- Keeps a plunger's end piece in the middle of its pin, so that the plunger pulls straight. One goes on each side of it.
- Pin: 4.5 mm across.
- Gap to fill on each side: 5.9 mm, between the end piece's flat face and the flat face of the arm's side plate. Both are board with 4.9 mm holes.
- The end piece swings on the pin and must stay free to do so.
- Load: a sideways nudge of about 3 N.
- Threaded on by a child while the pin goes in.
- 60,000 a year, for indoor use.

A plain tube does this. I mould it in ABS: 60,000 a year repays a simple mould, and every sleeve then comes out the same length without sawing or deburring.

It is 5.4 mm long, which leaves 0.5 mm of the gap on each side, so the end piece is centred but never pinched. The bore is 5.2 mm, 0.7 mm over the pin. The sleeve slips on easily and can turn with whichever face it touches.

Outside it is 8 mm across. Its end therefore bears on sound board round the 4.9 mm hole and can't work into it. The wall is 1.4 mm, and a draft of 0.6 degrees on the bore and outside lets it leave the mould. That changes each diameter by only 0.1 mm over the length.

CAD program (CadQuery, mm):

```python
"""Short sleeve."""

import cadquery as cq

T = 3  # printed MDF
END_PLAY = 0.5
SLEEVE_D, SLEEVE_BORE = 8, 5.2  # loose on the 4.5 pin
RIB_T = 1.2
ARM_Y = 9.5
CLEVIS_Y = RIB_T / 2 + T  # outer face of a clevis
SHORT_SLEEVE = ARM_Y - CLEVIS_Y - END_PLAY
DRAFT = 0.6

length = SHORT_SLEEVE

# the bore widens upwards as the outside narrows
bore = cq.Workplane("XY").circle(SLEEVE_BORE / 2).extrude(length, taper=-DRAFT)
tube = cq.Workplane("XY").circle(SLEEVE_D / 2).extrude(length, taper=DRAFT).cut(bore)

result = tube
```
